- Holds an adjustable M12 × 100 bolt, head down, on which one side of a lowered fork carriage comes to rest.
- It is carried by the rear face of an upright steel bar 20 mm wide. That face is the datum.
- The bolt's axis is upright, 12 mm behind the face and central on the bar, above a fixed stop.
- With the carriage down, the stop's top is 97 mm below this part's underside. The bolt's head is 12 mm high, and a lock nut goes on below.
- The bolt must have some 10 mm of adjustment upward.
- A moving mast rail passes 42 mm behind the face.
- Worst load: half of a loaded carriage, 7.4 kN upward through the bolt.
- Two a truck, 600 a year.

A block welded to the bar is enough, so I saw it from 35 × 20 mm S355 flat bar, 44 long, and mill the 35 mm down to 34. The 20 mm matches the upright bar's width. The 34 mm depth leaves 8 mm to the moving rail.

The M12 thread goes in from below, 12 mm behind the welded face, and is 30 deep. At the nominal height 85 mm of the bolt's shank stand out and 15 mm are in the thread. The other 15 mm let the bolt be screwed further up, which lowers the carriage's rest. About 10 mm of that can be used, as the bolt has only 36 mm of thread and the lock nut takes 11 of them.

The bolt pushes 12 mm away from the weld: 7.4 kN × 12 mm = 89 N m. The weld can't cover the whole face: the block's sides are flush with the bar's and give a fillet no corner, and the lock nut comes within 2 mm of the bar and leaves no room for one below. So I mill a bevel of 6 mm × 45° along both upright edges of the welded face, to be filled flush; the 8 mm between them seat the block on the bar. With 4 mm of throat counted, the two seams, each 44 long, then bear about 34 MPa in bending and 21 MPa in shear, which is little for S355. Drilling and tapping in a jig keeps the bolt over its stop.

The part in OpenSCAD (millimetres):

```openscad
// Striker block.

$fn = 96;

eps = 0.01;

length = 34;
width = 20;
height = 44;
seam = 6;

bore_d = 12;
bore_depth = 30;
bore_x = 12;

module outline() {
    polygon([
        [seam, -width / 2],
        [length, -width / 2],
        [length, width / 2],
        [seam, width / 2],
        [0, width / 2 - seam],  // for the two seams, filled flush
        [0, -width / 2 + seam]
    ]);
}

difference() {
    linear_extrude(height)
        outline();

    translate([bore_x, 0, -eps])
        cylinder(d = bore_d, h = bore_depth + eps);
}
```
